We need a running surface for the grease seal of a robot's elbow, 300 a year. It sits on an aluminium spigot of 110.08 mm, which ends 14 mm from the shoulder behind it. The seal is a 120 x 140 x 7.5 mm rubber lip seal in the other half of the joint; its lip runs 7 to 8 mm from the shoulder, and at assembly it comes on over the spigot's free end. The joint swings back and forth at up to 134°/s in a dusty shop, at 5 to 40 °C, and the surface must neither turn on the spigot nor leak under it.

Dust under a lip that swings over the same track would score aluminium. The track is therefore a separate ring of 100Cr6, turned from tube, hardened and ground.

The bore is 110 mm, 0.08 under the spigot, so the ring is shrunk on. Heating it by about 100 K opens it by 0.13 mm. The hoop stress at 20 °C is at most 0.08 / 110 × 210,000 = 153 MPa. Aluminium shrinks more than steel in the cold, but 15 K costs only 0.02 mm of the grip.

The outside is 120 mm, for the lip, which leaves a 5 mm wall. The ring fills the 14 mm from shoulder to spigot end. At the free end the outside falls by 2.8 mm in radius over 5 mm, a slope of 29°, with both its edges rounded to 1 mm. It starts at 114.4 mm, as seal tables ask for 114.5 mm or less on a 120 mm shaft. A fall of only 1.4 mm would start at 117.2 mm, 2.7 mm too wide, and the lip could catch on the edge of the end face and fold. Some 8 mm of full diameter remain, and the lip runs within them.

CAD program (CadQuery, mm):

```python
"""Seal ring. The shoulder is at z = 115, the spigot's free end at z = 101."""

import cadquery as cq

LEAD_IN = 0.6  # at bores, pilots and shaft ends
END_HUB_NEAR = 115
J3_CASE_END = 100
J3_SEAL = (120, 140, 7.5)
SEAL_RING_BORE = 110
SEAL_LEAD = (2.8, 5, 1)  # the slope for the lip: its fall in radius, its length, and the rounding of both its edges

SEAL_RING = [
    (SEAL_RING_BORE / 2, J3_CASE_END + 1),
    (J3_SEAL[0] / 2 - SEAL_LEAD[0], J3_CASE_END + 1),
    (J3_SEAL[0] / 2, J3_CASE_END + 1 + SEAL_LEAD[1]),
    (J3_SEAL[0] / 2, END_HUB_NEAR),
    (SEAL_RING_BORE / 2, END_HUB_NEAR),
]

ring = cq.Workplane("XZ").polyline(SEAL_RING).close().revolve(360, (0, 0), (0, 1))

# both edges of the slope
ring = (
    ring.edges("%CIRCLE")
    .filter(lambda e: e.radius() > SEAL_RING_BORE / 2 + 1 and e.Center().z < END_HUB_NEAR - 1)
    .fillet(SEAL_LEAD[2])
)

# the square corners: both at the shoulder, and the bore at the free end
ring = ring.faces(">Z").edges().chamfer(LEAD_IN)
ring = ring.faces("<Z").edges(cq.selectors.RadiusNthSelector(0)).chamfer(LEAD_IN)

result = ring
```
